Cardboard tubes, 44 to 46 mm across and 47 mm long, roll down a 45° channel 50 mm wide, and this part must let out exactly one each time it is lifted. It turns on a 6 mm rod across the channel; square to the slope, the ledges that carry the tubes lie 52.8 mm below the rod's axis and a cover panel 6.5 mm above it, and the ledges end 4 mm up the slope from the axis. For the tail and the spring the panel has a notch, from its lower edge to 1.5 mm up the slope from the axis, which reaches 16.5 mm to one side of the channel's middle and 25 mm to the spring's side; the outermost 4 mm on the spring's side run on to 13 mm up the slope from the axis, for the spring's fixed leg. A lever tip pushes up from below, level distances from the axis being 37 mm at first contact and 33 mm at the top, and turns the part by 31°; a spring with a coil of 9.8 mm inside and a wire of 1.2 mm closes it with 90 to 150 N mm, in dust, and 400 parts are needed a year.

One rocker can do both jobs: a tongue in front of the lowest tube and a heel for the next, moving in opposite senses. Printed in PA12, the awkward shape comes out in one piece, and 400 a year pay for no mould.

- **Tongue:** 44 mm wide, with its face at 80° to the ledges, so a tube can't wedge it.
- **Heel:** 21 mm up the slope from the axis. Shut, it rests against the cover panel and stands 47.3 mm above the ledges, so a 46 mm tube passes with 1.3 mm to spare. Lifted, it drops in front of the next tube.
- **Tail:** reaches 43.5 mm, past the lever's first contact at 37 mm. It is 30 mm wide and has a window to save weight.
- **Hub:** 49.2 mm long, so the channel guides it with 0.8 mm of play. It is 8.9 mm across, inside the spring's coil, and its 6.3 mm bore turns freely in dust. A peg where the neck meets the tongue takes the spring's moving leg.

The part in CadQuery (millimetres):

```python
"""Gate. Rocker about y, with the rod's axis through the origin, x up the slope and z square to it, toward the cover panel. The tongue holds the lowest tube on a face at 80 degrees to the ledges; lifting the tail frees it and drops the heel in front of the next."""

import math
import cadquery as cq

SLOPE = 45
PANEL_N = 110.5
PITCH = 62
DIVIDER_T = 12
GATE_N = 104
GATE_ROD_D = 6
GATE_HUB_L = PITCH - DIVIDER_T - 0.8
GATE_HUB_R, GATE_WEB, TONGUE_W, TAIL_DROP, TAIL_L = 4.5, 30, 44, 11.5, 43.5
HEEL_REACH, HEEL_DROP = 21, 5.5  # shut, the heel stands 47.3 over the ledges; it comes down in the gap between the two lowest tubes
WIRE_D = 1.2
COIL_R = 5.5
MOVING_LEG = (19, 195)
PEG_R = 1.8


def sin(degrees):
    return math.sin(math.radians(degrees))


def cos(degrees):
    return math.cos(math.radians(degrees))


def turned(x, y, degrees):
    return x * cos(degrees) - y * sin(degrees), x * sin(degrees) + y * cos(degrees)


def revolved(points):
    """A round piece from its (radius, z) section."""
    return cq.Workplane("XZ").polyline(points).close().revolve(360, (0, 0, 0), (0, 1, 0))


def bore(diameter, length, lead=0.5):
    """What a bore takes away along z, about its middle, with a lead-in at each end."""
    r, end = diameter / 2, length / 2
    half = [(r, end - lead), (r + lead + 0.1, end + 0.1), (0, end + 0.1)]
    return revolved([*half, *[(x, -z) for x, z in reversed(half)]])


def slab(points, width):
    """A plate from its (x, z) outline, centred across y."""
    return cq.Workplane("XZ").polyline(points).close().extrude(width / 2, both=True)


TAIL_TIP = 2.5


def spring_leg(leg, sense):
    """Where a leg leaves the coil, and its tip; the wire runs clockwise from the fixed leg to the moving one."""
    length, heading = leg
    root = turned(COIL_R, 0, heading + 90)
    return root, (root[0] + sense * length * cos(heading), root[1] + sense * length * sin(heading))


tongue = [(-11, -13), (-13.5, -27), (-36, -33.5), (-36.5, -31.5), (-15.5, -25), (-13.5, -11.5)]
neck = [(0, -4), tongue[0], tongue[-1], (-2, -1)]
crook, back = HEEL_REACH - 6, HEEL_REACH + 1
heel = [(0, -2.5), (crook, -0.5), (HEEL_REACH - 1.5, -HEEL_DROP), (HEEL_REACH, -HEEL_DROP), (back, 0), (back, PANEL_N - GATE_N), (back - 4, PANEL_N - GATE_N), (crook, 3.5), (0, 2.5)]
tail = [turned(x, z, -SLOPE) for x, z in ((-3, -TAIL_DROP), (-TAIL_L, -TAIL_DROP), (-TAIL_L, TAIL_TIP - TAIL_DROP), (0, GATE_HUB_R))]
window = [turned(x, z, -SLOPE) for x, z in ((-8, 2 - TAIL_DROP), (-35, 2 - TAIL_DROP), (-35, 3 - TAIL_DROP), (-8, 0))]
root = spring_leg(MOVING_LEG, 1)[0]
along, beside = turned(MOVING_LEG[0] - 2, 0, MOVING_LEG[1]), turned(PEG_R + WIRE_D / 2, 0, MOVING_LEG[1] + 90)

# the tongue's round tip
tip = cq.Workplane("XY").center(-15.5, 0).ellipse(20, TONGUE_W / 2 - 0.2).extrude(40, both=True)
web = (
    slab(neck, GATE_WEB)
    .union(slab(heel, GATE_WEB))
    .union(slab(tail, GATE_WEB))
    .cut(slab(window, GATE_WEB))
)
hub = cq.Workplane("XZ").circle(GATE_HUB_R - 0.05).extrude(GATE_HUB_L / 2, both=True)
# peg for the spring's moving leg
peg = (
    cq.Workplane("XZ")
    .workplane(offset=GATE_WEB / 2 - 2)
    .center(root[0] + along[0] + beside[0], root[1] + along[1] + beside[1])
    .circle(PEG_R)
    .extrude(11.5)
)
gate = (
    slab(tongue, TONGUE_W)
    .intersect(tip)
    .union(web)
    .union(hub)
    .union(peg)
    .cut(bore(GATE_ROD_D + 0.3, GATE_HUB_L, 0.3).rotate((0, 0, 0), (1, 0, 0), 90))
)

result = gate
```
